A weighing platform for aircraft has a rubber mat on its flat aluminium deck. This part holds down and protects the mat's edge at each short end.

Measured from the deck's centre, x across and y along:
- The mat is 4 mm thick and ends at y = 590.5 mm and x = ±290.5 mm. Its edge must be covered.
- Strips along the long sides cover x = 285 to 315 mm. The two kinds must close the frame's corners without a gap.
- Small plates on the deck begin at y = 617 mm.
- Nothing may stand more than 8 mm above the deck.
- An aircraft tyre may rest on it at 1.5 MPa, and shoes must not catch on it.
- Rain, fuel and oil reach it.
- 60 a year; no money for a die.

Sixty short strips don't pay for a die, so I start from a stock threshold profile in 6063-T6, saw it and drill it. It is 30 mm wide and 6 mm high. A lip 2 mm thick reaches 6 mm over the mat and covers its edge by 5.5 mm.

Under a tyre at 1.5 MPa, with no help from the mat, the lip's root sees 27 N mm per millimetre of length, or about 40 MPa, which is low for this alloy. The outer side slopes from 6 mm down to 1.5 mm over 11 mm, so a shoe slides over it.

The ends are mitred at 45 degrees, from 570 mm inside to 630 mm outside, and meet the side strips in a closed corner. Four countersunk M4 screws at x = ±90 and ±270 mm hold the strip, with their heads in the flat top.

The part in OpenSCAD (millimetres):

```openscad
// End trim. Its inner edge lies on y = 0, which is 585 mm from the deck's centre; z = 0 is the top of the deck.

$fn = 96;
eps = 0.01;

CLEAR = 4.5;  // M4 clearance hole
COUNTERSINK = 9;  // ISO 10642 M4
HEIGHT = 157;
DECK_Z = 151;
MAT = 4;
TRIM_X = 285;
TRIM_WIDTH = 30;
TRIM_FLAT = 19;
TRIM_TOE = 1.5;
TRIM_NOSE = 1;
TRIM_LIP = 6;  // over the mat's edge
TRIM_SCREW_AT = 13;
END_SCREWS_X = [-270, -90, 90, 270];
TRIM = HEIGHT - DECK_Z;
TRIM_SECTION = [
    [0, MAT],
    [TRIM_LIP, MAT],
    [TRIM_LIP, 0],
    [TRIM_WIDTH, 0],
    [TRIM_WIDTH, TRIM_TOE],
    [TRIM_FLAT, TRIM],
    [2 * TRIM_NOSE, TRIM],
    [0, TRIM - TRIM_NOSE]
];
half = TRIM_X;
screws = END_SCREWS_X;

module strip() {
    rotate([90, 0, 90])
        linear_extrude(2 * (half + TRIM_WIDTH + 2 * eps), center = true)
            polygon(TRIM_SECTION);
}

// Plan with 45 degree mitres at both ends
module mitred_plan() {
    inner = half - eps;
    outer = half + TRIM_WIDTH + eps;
    translate([0, 0, -eps])
        linear_extrude(TRIM + 2 * eps)
            polygon([
                [-inner, -eps],
                [inner, -eps],
                [outer, TRIM_WIDTH + eps],
                [-outer, TRIM_WIDTH + eps]
            ]);
}

// Through hole with a 90 degree countersink at the top
module countersunk_hole() {
    rotate_extrude()
        polygon([
            [0, -eps],
            [CLEAR / 2, -eps],
            [CLEAR / 2, TRIM - (COUNTERSINK - CLEAR) / 2],
            [COUNTERSINK / 2 + eps, TRIM + eps],
            [0, TRIM + eps]
        ]);
}

difference() {
    intersection() {
        strip();
        mitred_plan();
    }
    for (x = screws)
        translate([x, TRIM_SCREW_AT, 0])
            countersunk_hole();
}
```
